On top of a robot's head, one cover closes an opening in the shell and carries a camera and an antenna. The datum is the head's centre.

- The shell is a ball of 134 mm outer radius. The opening is a rounded oval, 86 mm wide and 156 long, whose middle is tipped 19 degrees forward from the top.
- The camera pod, 50 mm wide and 22 deep, must stand level, 20 mm behind the centre. Its M12 stem is 19 mm long, with a nut 15 mm across flats and 3 high.
- The antenna stands upright, 20 mm to the robot's right and 2 ahead. Its M6 stem is 17 mm long, with a nut 8 mm across flats.
- Both nuts are tightened from beneath before the cover is glued on.
- The cover should rise no more than 10 mm above the shell.

The robot works indoors; 24 covers a year, painted.

The cover has to follow a ball, yet hold two fittings upright on a part that is tipped 19 degrees. Printed in nylon powder, the skin and the level seats come out as one piece.

The skin is 5 mm thick, and its underside has the shell's own 134 mm radius, so it lies flat on the shell. It is 104 x 174 mm and overlaps the opening by 9 mm all round for the glue. A 3 mm rounding softens its edge.

Two bosses run through the skin, with level faces 139 and 128 mm above the head's centre. The upper face is as high as the cover's highest point, so the wide camera pod clears the curve. The lower face gives the nuts a flat seat. The 11 mm between them leaves 8 mm of the camera's stem for its nut.

The bosses are 22 and 13 mm across, wider than the nuts, with holes of 12.5 and 6.5 mm.

The part in CadQuery (millimetres):

```python
"""Crown."""

import math
import cadquery as cq

HEAD_R = 134
CROWN_TILT = 19
CROWN_SIZE = (52, 87)
CROWN_RISE = 5
CROWN_PAD, CROWN_SEAT = 128, 139
CAMERA_Y = 20
CAMERA_D = 12
ANTENNA_AT = (-20, -2)
ANTENNA_D = 6


def ball(r):
    """A sphere with its seam at the back."""
    return (
        cq.Workplane("XY")
        .sphere(r)
        .rotate((0, 0, 0), (0, 0, 1), -90)
        .rotate((0, 0, 0), (1, 0, 0), 90 + CROWN_TILT)
    )


def crown_outline(more=0, z=70, n=2.4):
    turns = [math.radians(90 + 15 * k) for k in range(24)]
    reach = [(abs(math.cos(t)) ** n + abs(math.sin(t)) ** n) ** (-1 / n) for t in turns]
    points = [
        ((CROWN_SIZE[0] + more) * r * math.cos(t), (CROWN_SIZE[1] + more) * r * math.sin(t))
        for r, t in zip(reach, turns)
    ]
    return (
        cq.Workplane("XY")
        .transformed(rotate=(CROWN_TILT, 0, 0))
        .workplane(offset=z)
        .spline(points, periodic=True, parameters=list(range(len(points) + 1)), makeWire=True)
    )


camera = (0, CAMERA_Y)
part = (
    crown_outline()
    .extrude(80)
    .intersect(ball(HEAD_R + CROWN_RISE))
    .faces("%SPHERE")
    .edges()
    .fillet(3)
    .cut(ball(HEAD_R))
)

# seats for the camera and the antenna, with flat faces for their nuts
for at, d, thread in ((camera, 22, CAMERA_D), (ANTENNA_AT, 13, ANTENNA_D)):
    seat = (at[0], at[1], CROWN_SEAT)
    part = part.union(
        cq.Workplane("XY", origin=seat).circle(d / 2).extrude(CROWN_PAD - CROWN_SEAT)
    )
    part = part.cut(cq.Workplane("XY", origin=seat).circle((thread + 0.5) / 2).extrude(-20))

result = part
```
